Four of these hold a gear motor's plate at a fixed distance from a valve housing, with the coupling and a sensor disc turning between them. 2,400 are needed a year.
- Distance from housing face to plate: 41 mm.
- Housing end: M3 threads, 7 mm deep, on a 44 mm circle.
- Plate end: sheet 1.5 mm thick. An M2 x 5 countersunk screw comes through it from the motor's side, flush, because the gearbox covers two of them.
- The sensor disc is 36 mm across and turns inside the circle, so each post may reach at most 4 mm from its own axis.
- Motor torque peaks at 0.8 N·m and is shared by the four: 9 N sideways on each.
- It must tighten with an ordinary spanner. Splashes of dilute acid are possible.

Hexagon bar brings its own spanner flats, so I saw 303 bar of 5.5 mm across flats and turn only the ends. Its corners reach 3.2 mm from the axis, 0.8 clear of the disc.

The body is 41 long between squared, chamfered ends. One end has an M3 stud 6 long, which stops short of the 7 mm thread's bottom, with a 2.2 mm relief so the shoulder seats. The other is tapped M2, 5 deep; the screw enters 3.5 after the sheet.

With the plate's end taken as free to tilt, 9 N at 41 mm gives about 370 N·mm at the housing. In the hexagon that is only some 22 MPa. The stud's neck could not take it alone, so the shoulder must stay shut. That needs about 420 N of stud tension, or 110 MPa in the neck, and some 0.25 N·m on the spanner.

The model, in build123d:

```python
"""Post."""

import math
from build123d import *

PITCH = {2: 0.4, 2.5: 0.45, 3: 0.5, 6: 1}
POINT = 140
POST_AF = 5.5
POST_L = 41
POST_STUD_L, POST_RELIEF_D, POST_RELIEF_L, POST_TAP_L, POST_MOUTH_D = 6, 2.2, 1.5, 5, 2.5
HIGH = (Align.CENTER, Align.CENTER, Align.MAX)


def section(*points):
    """Half of a round piece, as (diameter, z), ready to revolve."""
    with BuildSketch(Plane.XZ) as half:
        Polygon(*[(d / 2, z) for d, z in points], align=None)
    return half.sketch


def face_at(points, z, up=1):
    """Places on a face square to z, which looks up or down."""
    return Locations(*[Plane((x, y, z), z_dir=(0, 0, up)).location for x, y in points])


def bore(d, depth):
    Cylinder(d / 2, depth, align=HIGH, mode=Mode.SUBTRACT)


def point_length(d, angle=POINT):
    return d / 2 / math.tan(math.radians(angle / 2))


def drilled(d, depth, angle=POINT):
    bore(d, depth)
    with Locations((0, 0, -depth)):
        Cone(0, d / 2, point_length(d, angle), align=HIGH, mode=Mode.SUBTRACT)


def countersunk(d):
    Cone(0, d / 2, d / 2, align=HIGH, mode=Mode.SUBTRACT)


def core_depth(d, depth):
    return depth + 2 * PITCH[d]


def tapped(d, depth):
    drilled(d - PITCH[d], core_depth(d, depth))
    bore(d, depth)


POST_ACROSS = POST_AF / math.cos(math.radians(30))
POST_END, POST_CHAMFER = POST_L + POST_STUD_L, 0.5
POST_BODY = [(POST_AF - 0.1, 0), (POST_AF + 1, POST_CHAMFER), (POST_AF + 1, POST_L - POST_CHAMFER), (POST_AF - 0.1, POST_L)]
POST_STUD = [(POST_RELIEF_D, POST_L), (POST_RELIEF_D, POST_L + POST_RELIEF_L), (3, POST_L + POST_RELIEF_L), (3, POST_END - 0.4), (POST_RELIEF_D, POST_END)]

with BuildPart() as post:
    with BuildSketch():
        RegularPolygon(POST_ACROSS / 2, 6)
    extrude(amount=POST_L)
    revolve(section((0, 0), *POST_BODY, (0, POST_L)), Axis.Z, mode=Mode.INTERSECT)
    revolve(section((0, POST_L), *POST_STUD, (0, POST_END)), Axis.Z)
    with face_at([(0, 0)], 0, -1):
        tapped(2, POST_TAP_L)
        countersunk(POST_MOUTH_D)

result = post.part
```
